The driver board at the back of a robot joint needs a lid against dust and splashes, 1,500 a year. Heights are from the rear mounting plane, which the lid must not reach; angles are from +x.

The lid enters a 37 mm bore in the rear cap, inside a ring of six feet that end at the mounting plane; between the feet the bore starts at 3.5 mm. The board, 35 mm across, has its faces at 3.4 and 4.6 mm and must be pressed forward onto three bosses, which run out to the bore's wall, by M2 screws 14.8 mm from the axis at 30°, 135° and 255°. Parts up to 1.4 mm tall hang from it within 9.6 mm of the axis, and out to its edge at 98 to 120° and 150 to 240°. At -12 to 15° a folded lead hangs down to 1.0 mm.

Two host sockets hang 2.0 mm below the board and face outward: one 7.95 mm wide at 60°, from 8.3 to 15.9 mm out, the other 9.75 mm wide at 300°, set 0.6 mm sideways, from 9.9 to 16.0 mm. Their plugs must go in with the lid on.

The lid has to seal at its edge, press the board and stay clear of its parts. A lip of 36.95 mm fits the bore closely, and a chamfer on its inner end leaves room for a bead of soft compound. With a board of exactly 1.2 mm the lid stands from 0.2 to 4.4 mm, which leaves 0.2 mm to the mounting plane and 0.2 mm to the bosses.

Real boards need that room, since their thickness commonly varies by 10%, here 0.12 mm. With only 0.1 mm at either end, a thick one would push the lid 0.02 mm past the mounting plane; with a thin one the lip would meet the bosses while the pads were still 0.02 mm short of pressing. With 0.2 mm, the lid keeps 0.08 mm at either end for machining errors.

Only three pads round the screws touch the board. Elsewhere the metal is 0.15 mm lower, so it presses where the bosses support. The rooms for parts and lead are milled down to a 0.6 mm floor, and follow the angles given. The screw heads are countersunk into the solid pads.

The lid closes round each socket with 0.15 mm of play, then opens in a bay 0.8 mm wider on each side for the plug. Those gaps are not sealed and can let water in, so the lid alone does not protect the board from splashes. The board's designer is therefore asked to have it varnished before it is fitted, 0.05 mm thick and with the sockets' contacts masked, and the plugs must stay in. Both faces are masked round the screw holes too: 0.05 mm of varnish on each, under pads and bosses, would thicken the board by 0.1 mm and use up the 0.08 mm.

It is turned and milled from 6061-T6 and anodised. Outer face, bays and screw holes are cut while a stub holds it, and the hollowing comes last.

The part in OpenSCAD (millimetres):

```openscad
/*
Rear cover. Its outer face is at z = 0 here, which is 0.2 mm from the mounting plane.
Shuts the driver in, inside the ring of feet. Its lip is a close spigot in the cap,
and its three pads press the board on the cap's bosses.
*/

$fn = 96;
eps = 0.001;

LEAD = 0.3;
BOND = 0.05;
M2_CLEAR = 2.2;
HEAD_RIM = 0.15;  // the straight edge of a countersunk head
BOARD_SCREW_HEAD = 3.7;
BOARD_SINK = BOARD_SCREW_HEAD + 2 * HEAD_RIM;
CAP_BORE = 37;
CUTTER_R = 1.5;
BOARD_D = 35;
BOARD_T = 1.2;
Z_BOARD = 3.4;
BOARD_SCREW_R = 14.8;
BOARD_SCREW_ANGLES = [30, 135, 255];  // uneven, so that board and cover fit one way only

// Sockets: angle, along, across, width, front, height
POWER = [60, 11.7, 0, 7.95, 2.2, 2];    // Pico-Lock 2.0, 2 ways
BUS = [300, 12.7, 0.6, 9.75, 1.3, 2];   // Pico-Lock 1.5, 4 ways

COVER_D = CAP_BORE - BOND;
COVER_BORE = 35.3;
COVER_FLOOR = 0.6;
COVER_GAP = 0.2;  // the gap, at either end, takes up a board 0.12 mm too thick or too thin
COVER_EDGE = 0.5;
COVER_ROOM_D = 19.2;
COVER_PAD_D = 24.8;
COVER_PAD_ANGLE = 15;
BOARD_GAP = 0.15;  // only three pads round the screws touch the board
COVER_LOBES = [[-12, 15], [98, 120], [150, 240]];  // rooms for the encoder lead, the gate driver's parts and the bridge's
SOCKET_PLAY = 0.15;  // the cover closes round each socket, and opens in a bay for its plug
CHANNEL_L = 8;
BAY_BACK = 2;
BAY_SIDE = 0.8;
Z_BOSS = Z_BOARD + BOARD_T;
Z_COVER = COVER_GAP;  // height of the outer face from the mounting plane
COVER_H = Z_BOSS - COVER_GAP - Z_COVER;
COVER_PAD_H = Z_BOARD - Z_COVER;

BETWEEN_PADS = [
    for (i = [0:2])
        [BOARD_SCREW_ANGLES[i] + COVER_PAD_ANGLE,
         (i < 2 ? BOARD_SCREW_ANGLES[i + 1] : BOARD_SCREW_ANGLES[0] + 360) - COVER_PAD_ANGLE]
];
relief_z = COVER_PAD_H - BOARD_GAP;

function polar(r, angle) = [r * cos(angle), r * sin(angle)];

// A room in the cover from one angle to another, out to the board's edge, with the end mill's corners.
module lobe_sketch(start, end) {
    reach = BOARD_D / 2 - CUTTER_R;
    steps = 48;
    offset(r = CUTTER_R)
        polygon([
            [0, 0],
            for (i = [0:steps]) polar(reach, start + (end - start) * i / steps)
        ]);
}

module rooms(lobes, z) {
    for (angles = lobes)
        translate([0, 0, z])
            linear_extrude(COVER_H)
                lobe_sketch(angles[0], angles[1]);
}

// A rectangle from x = 0 outward, centred across, with the end mill's corners.
module milled_rectangle(length, width) {
    offset(r = CUTTER_R)
        offset(delta = -CUTTER_R)
            translate([0, -width / 2])
                square([length, width]);
}

// The channel round a socket, and the bay for its plug.
module socket_cut(size) {
    angle = size[0];
    along = size[1];
    across = size[2];
    width = size[3];
    front = size[4];
    height = size[5];

    rotate(angle)
        translate([along + front - BAY_BACK, across, 0]) {
            translate([BAY_BACK - CHANNEL_L, 0, COVER_PAD_H - height - SOCKET_PLAY])
                linear_extrude(COVER_H)
                    milled_rectangle(CHANNEL_L, width + 2 * SOCKET_PLAY);
            translate([0, 0, -eps])
                linear_extrude(COVER_PAD_H + 2 * eps)
                    milled_rectangle(width, width + 2 * BAY_SIDE);
        }
}

// A screw hole, countersunk in the outer face.
module screw_hole() {
    translate([0, 0, -eps]) {
        cylinder(d = M2_CLEAR, h = COVER_H + 2 * eps);
        cylinder(r1 = BOARD_SINK / 2 + eps, r2 = 0, h = BOARD_SINK / 2 + eps);
    }
}

module blank() {
    rotate_extrude($fn = 192)
        polygon([
            [0, 0],
            [COVER_D / 2 - COVER_EDGE, 0],
            [COVER_D / 2, COVER_EDGE],
            [COVER_D / 2, COVER_H - LEAD],
            [COVER_D / 2 - LEAD, COVER_H],
            [COVER_BORE / 2, COVER_H],
            [COVER_BORE / 2, COVER_PAD_H],
            [COVER_PAD_D / 2, COVER_PAD_H],
            [COVER_PAD_D / 2, relief_z],
            [COVER_ROOM_D / 2, relief_z],
            [COVER_ROOM_D / 2, COVER_FLOOR],
            [0, COVER_FLOOR]
        ]);
}

module cover() {
    difference() {
        blank();
        rooms(COVER_LOBES, COVER_FLOOR);
        rooms(BETWEEN_PADS, relief_z);
        for (size = [POWER, BUS])
            socket_cut(size);
        for (a = BOARD_SCREW_ANGLES)
            translate(polar(BOARD_SCREW_R, a))
                screw_hole();
    }
}

cover();
```
